A camera head weighing 9.4 kg with its added sensor tilts on a horizontal shaft; an arm at each end of the shaft carries it. With the shaft's axis as datum, the arm grips the last 10 mm of a 20 mm shaft, which has a flat 0.8 mm deep. The head's platform lies above: its edge has three M5 threads, 82 mm above the axis, at -40, 0 and 40 mm from front to back, and its top is at 87 mm. A cable cover screws to the outer face with two M3 screws, 28 mm above the axis and 27 mm to each side. In a 2 g bump each arm passes on 11.5 N m. The arms go on after the shaft is in its bearings, and live outdoors. 400 a year.

The arm must slide onto a mounted shaft and then hold torque without play, so I choose a slit clamp. It is milled from 10 mm 6061 plate, as thick as the shaft's free end is long.

The foot is 44 mm wide round the 20 mm bore, with a 3.2 mm slit below it. An M5 screw crosses the slit 17 mm under the axis. At 4.5 kN it holds at least 0.15 × 4,500 × 0.020 = 13.5 N m, against 11.5. A second M5 thread leads to the shaft's flat. Its set screw fixes the angle and backs up the friction.

Above the foot the plate widens to 110 mm, to take the three platform screws. Its top ends level with the platform, which leaves only 2.25 mm of metal above those holes; the head's weight bears on the lower side. Beside the bore, where the set screw's hole takes half the thickness of one side, 11.5 N m cause about 7 MPa.

Both arms have the two M3 threads, so one part serves either end.

CAD program (OpenSCAD, mm):

```openscad
// Tilt arm. Lies flat: x is the head's depth and y its height.

$fn = 96;
eps = 0.01;

CLEAR_5 = 5.5;  // ISO 273 medium
TILT_BEARING = [20, 32, 7];
ARM_T = 10;
ARM_R = 30;
CRADLE_T = 10;
CRADLE_HALF = 55;
ARM_SCREW_Y = [-40, 0, 40];
HEAD_Z = 87;
DUCT_SCREWS = [[-27, 28], [27, 28]];

// The flank is straight up to FLANK_TOP, where the arm starts to widen.
FLANK_Y = 6;
FLANK_R = 20;
FLANK_TOP = FLANK_Y - FLANK_R * tan(atan2(CRADLE_HALF - (ARM_R - 8), HEAD_Z - 22 - FLANK_Y) / 2);

function unit(v) = v / norm(v);

// A half outline completed about its second axis.
function mirrored(points) = concat(
    points,
    [for (i = [len(points) - 1 : -1 : 0]) [-points[i][0], points[i][1], points[i][2]]]
);

// The points of a corner at p with radius r, between its two neighbours.
function corner(before, p, after, r) =
    r == 0 ? [p] :
    let (
        a = unit(before - p),
        b = unit(after - p),
        half = acos(a * b) / 2,
        centre = p + unit(a + b) * r / sin(half),
        start = p + a * r / tan(half) - centre,
        from = atan2(start[1], start[0]),
        sweep = sign(cross(p - before, after - p)) * (180 - 2 * half),
        steps = ceil($fn * abs(sweep) / 360)
    )
    [for (i = [0 : steps])
        let (angle = from + sweep * i / steps)
        centre + r * [cos(angle), sin(angle)]];

// A closed outline through [u, v, radius].
module outline(points) {
    n = len(points);
    xy = [for (p = points) [p[0], p[1]]];
    polygon([
        for (i = [0 : n - 1])
            each corner(xy[(i + n - 1) % n], xy[i], xy[(i + 1) % n], points[i][2])
    ]);
}

// Holes through the thickness of the arm.
module holes(points, d) {
    for (p = points)
        translate([p[0], p[1], -eps])
            cylinder(d = d, h = ARM_T + 2 * eps);
}

// A hole at mid thickness, going in from the plane of the arm's +x flank.
// The material that widens out beyond that plane stays.
module cross_hole(y, d, depth) {
    difference() {
        translate([ARM_R - 8 + eps, y, ARM_T / 2])
            rotate([0, -90, 0])
                cylinder(d = d, h = depth + eps);
        translate([ARM_R - 8, FLANK_TOP + eps, 0])
            cube([1, ARM_R, ARM_T]);
    }
}

difference() {
    linear_extrude(ARM_T)
        outline(mirrored([
            [ARM_R - 8, -ARM_R, 7],
            [ARM_R - 8, FLANK_Y, FLANK_R],
            [CRADLE_HALF, HEAD_Z - 22, 10],
            [CRADLE_HALF, HEAD_Z, 0]
        ]));

    // Bearing seat and its clamping slot
    holes([[0, 0]], TILT_BEARING[0]);
    translate([-1.6, -ARM_R - eps, -eps])
        cube([3.2, ARM_R + eps, ARM_T + 2 * eps]);

    // Cradle and duct screws
    holes([for (y = ARM_SCREW_Y) [y, HEAD_Z - CRADLE_T / 2]], CLEAR_5);
    holes(DUCT_SCREWS, 3);

    // Clamping screw, with clearance up to the slot
    cross_hole(-17, 5, 2 * ARM_R);
    cross_hole(-17, CLEAR_5, ARM_R - 8);

    // Side hole into the bearing seat
    cross_hole(0, 5, ARM_R - 12);
}
```
